- Closes a printed tray round a lithium pack that slides into a robot's body under a plate with a 25 mm hole in it. The pack must not be touchable through the hole, nor rub on the plate.
- Datum: the tray's rim, at the pack's centre.
- Tray: 50.6 x 94.6 outside, corner radius 4, walls 2. On the rim stands a lip 1.5 high and 0.9 thick, flush with the wall's inside.
- Posts 10 mm across, with M3 inserts, at (−5, −53) and (−5, 51).
- The pack's top is 1.75 above the rim. It may swell by 1.7. Two foam strips, 4 mm thick, hold its ends when squeezed to 3.
- In the wall at y −47.3 an open notch, 8 wide, is centred at x 6. Wires fill it up to 5 mm below the rim.
- The plate is 6.5 above the rim.
- Ten a year.

Height settles this piece. It stands 6 mm above the rim, which leaves 0.5 mm under the plate. With a roof of 1.25 mm, its underside is 4.75 above the rim and 3 above the pack: the foam gets its squeeze, and the pack can swell by 1.7 mm.

I print it in PETG on its roof, so the face that slides under the plate comes out smooth. The roof's edge has a 0.5 mm chamfer so that it doesn't catch.

The side walls are rebated 2 mm deep to go over the tray's lip with 0.2 mm play, so the lip takes sideways knocks. Two round-ended lugs cover the posts. Their countersinks are cut 0.25 mm oversize in radius, so the screw heads lie below the sliding face.

A tongue 7.4 mm wide hangs 4.5 mm into the notch. It closes the opening above the wires and keeps them from lifting out.

The part in build123d (millimetres):

```python
"""Battery lid. Covers the pack under the top plate's port, and takes the rubbing; its tongue shuts the notch over the wires. z = 0 lies on the tray's rim."""

from build123d import *

PLATE_GAP = 23
M3_CLEAR = 3.4
M3_SINK_D = 6.7
BATTERY_LENGTH = 90
BATTERY_WIDTH = 46
BATTERY_HEIGHT = 17
SWELL_ROOM = 3  # between the pack and the lid; an aged pack grows by a tenth, 1.7
TRAY_WALL, TRAY_R, TRAY_PLAY, TRAY_ROOM = 2, 4, 0.3, 0.5  # TRAY_PLAY: round the pack; TRAY_ROOM: round the tray
TRAY_LENGTH, TRAY_WIDTH = (size + 2 * (TRAY_PLAY + TRAY_WALL) for size in (BATTERY_LENGTH, BATTERY_WIDTH))
TRAY_HEIGHT = PLATE_GAP - TRAY_ROOM  # with its lid
TRAY_SKIN = (TRAY_HEIGHT - BATTERY_HEIGHT - SWELL_ROOM) / 2  # floor and roof
TRAY_LEAD_IN = 0.5
LID_HEIGHT, LID_HEAD_SINK = 6, 0.25
RIM_HEIGHT = TRAY_HEIGHT - LID_HEIGHT
LIP_THICK = 0.9
LIP_PLAY = 0.2
REBATE_DEPTH = 2
LUG_HEIGHT = 7
LUGS = ((-5, -53), (17, -53))
POST_D, POSTS = 10, (LUGS[0], (-5, 51))  # for the lid's screws
WIRE_NOTCH_X, WIRE_NOTCH_WIDTH, WIRE_NOTCH_HEIGHT = 6, 8, 5


def tray_sketch(inset=0, lugs=(), d=POST_D):
    """The tray's outline, drawn in by inset, with round-ended lugs on its ends."""
    with BuildSketch() as sketch:
        RectangleRounded(TRAY_WIDTH - 2 * inset, TRAY_LENGTH - 2 * inset, TRAY_R - inset)
        for x, y in lugs:
            with Locations((x, y / 2)):
                SlotCenterToCenter(abs(y), d, rotation=90)
    return sketch.sketch


walls, rebate, room = tray_sketch(0, POSTS), tray_sketch(TRAY_WALL - LIP_THICK - LIP_PLAY), tray_sketch(TRAY_WALL)
tongue = RIM_HEIGHT - LUG_HEIGHT - WIRE_NOTCH_HEIGHT
with BuildPart() as lid:
    extrude(walls, LID_HEIGHT)
    chamfer(lid.faces().sort_by(Axis.Z)[-1].edges(), TRAY_LEAD_IN)
    extrude(rebate, REBATE_DEPTH, mode=Mode.SUBTRACT)
    extrude(room, LID_HEIGHT - TRAY_SKIN, mode=Mode.SUBTRACT)
    with Locations((WIRE_NOTCH_X, -TRAY_LENGTH / 2, -tongue)):
        Box(WIRE_NOTCH_WIDTH - 2 * TRAY_PLAY, TRAY_WALL, tongue + LID_HEIGHT - TRAY_SKIN, align=(Align.CENTER, Align.MIN, Align.MIN))
    with Locations(*((x, y, LID_HEIGHT) for x, y in POSTS)):
        CounterSinkHole(M3_CLEAR / 2, M3_SINK_D / 2 + LID_HEAD_SINK, counter_sink_angle=90)

result = lid.part
```
